- 100,000 a year, for the automatic drain in the floor of a compressed-air filter bowl. The part guides a valve pin, gives it a sealing seat and lets water out round it.
- Heights are from the bowl's floor, which is flat to Ø21.8 mm. The floor has a Ø12.2 hole, 5 mm long, and a Ø16 × 1.15 recess for a 12 × 1.5 O-ring. Two cheeks, 18.3 mm apart and 1.8 high, can stop rotation.
- A fitting with an M12 × 1 internal thread, from −5 to −9.5, clamps the part from below. A hose nipple may reach −9.5.
- Pin: Ø3.2 shank and Ø10 head, with a 4 × 1.5 O-ring under the head. The head's underside is at +3.5 open and +2 shut.
- Pin's clip: Ø6 × 0.6, its top at −7.4 open and −8.9 shut.
- Spring: Ø5 outside, its foot at −6.2.
- Air at 1.0 MPa, proof 1.5, presses the part down with up to 300 N. A thumb opening the pin can pull its clip up with 33 N.
- Water, dirt, 0 to 60 °C.

Water has to get past a spring and a clip inside a 12 mm stem. Four ways, 2.2 mm wide, reach out to Ø8.6 mm, so beyond the Ø6 clip they leave about 4 × 2.2 × 1.3 = 11 mm². They open at the bottom and so leave the mould with its core.

I mould the part in acetal, which stands water and lets the pin slide, with its M12 × 1 thread included. The thread runs up to −3 mm, past the fitting's end at −5, so the fitting can pull tight.

The 18 mm hexagon covers the Ø16 O-ring recess and rests on the floor around it. Its flats fit between the cheeks.

At the top, a 45° cone from Ø8.2 to Ø6 mm takes the pin's O-ring. The pin's head lands on the flat face outside it, which limits the squeeze.

Between the ways, four pieces of a 1.2 mm web guide the shank at Ø3.5, carry the spring and stop the clip. Below them, a 6.6 mm slot gives the clip room to move.

CAD program (FreeCAD, mm):

```python
"""Drain seat."""

import math

import FreeCAD as App
import Part
from FreeCAD import Vector

DRAFT = 0.6
PLAY = 0.3  # between mouldings
DRAIN_CLIP = (2.3, 6, 0.6)
DRAIN_THREAD = 12
DRAIN_L = 9
DRAIN_AF = 18
DRAIN_TOP = 2
DRAIN_BORE = 6
DRAIN_WALL = 1.2
DRAIN_STOP = -7.4  # the clip works in a notch, clear of the nipple
WATER_D, WATER_W, WATER_TOP = 8.6, 2.2, -2  # four ways lead water round spring and clip
PIN_D = 3.2


def tube(outside, bore, low, high):
    base = Vector(0, 0, low)
    return Part.makeCylinder(outside / 2, high - low, base).cut(Part.makeCylinder(bore / 2, high - low, base))


def drain_seat_room():
    floor = DRAIN_STOP + DRAIN_WALL
    rim = DRAIN_TOP - 1.1
    room = Part.makeCone((DRAIN_BORE - PLAY) / 2, DRAIN_BORE / 2, rim - floor, Vector(0, 0, floor))
    return room.fuse(Part.makeCone(DRAIN_BORE / 2, (DRAIN_BORE + 2.2) / 2, DRAIN_TOP - rim, Vector(0, 0, rim)))


def slot(width, z, height):
    """A slot along x, right across the thread. It has its width at z and narrows upwards by the draft."""
    y1 = width / 2
    y2 = y1 - height * math.tan(math.radians(DRAFT))
    x = -DRAIN_THREAD
    profile = Part.makePolygon([
        Vector(x, -y1, z),
        Vector(x, y1, z),
        Vector(x, y2, z + height),
        Vector(x, -y2, z + height),
        Vector(x, -y1, z),
    ])
    return Part.Face(profile).extrude(Vector(2 * DRAIN_THREAD, 0, 0))


corner = DRAIN_AF / 2 / math.cos(math.radians(30))
points = [
    Vector(corner * math.cos(math.radians(a)), corner * math.sin(math.radians(a)), 0)
    for a in range(0, 360, 60)
]
seat = Part.Face(Part.makePolygon(points + points[:1])).extrude(Vector(0, 0, DRAIN_TOP))
seat = seat.fuse(tube(DRAIN_THREAD, PIN_D + PLAY, -DRAIN_L, 0)).removeSplitter()
seat = seat.cut(drain_seat_room())

water_l = DRAIN_L + WATER_TOP
way = slot(WATER_W, -DRAIN_L, water_l)
ways = way.fuse(way.rotated(Vector(0, 0, 0), Vector(0, 0, 1), 90))
water_end = Part.makeCone(
    WATER_D / 2,
    WATER_D / 2 - water_l * math.tan(math.radians(DRAFT)),
    water_l,
    Vector(0, 0, -DRAIN_L),
)
seat = seat.cut(ways.common(water_end).removeSplitter())

seat = seat.cut(slot(DRAIN_CLIP[1] + 2 * PLAY, DRAIN_STOP, -DRAIN_L))

result = seat.removeSplitter()
Part.show(result)
```
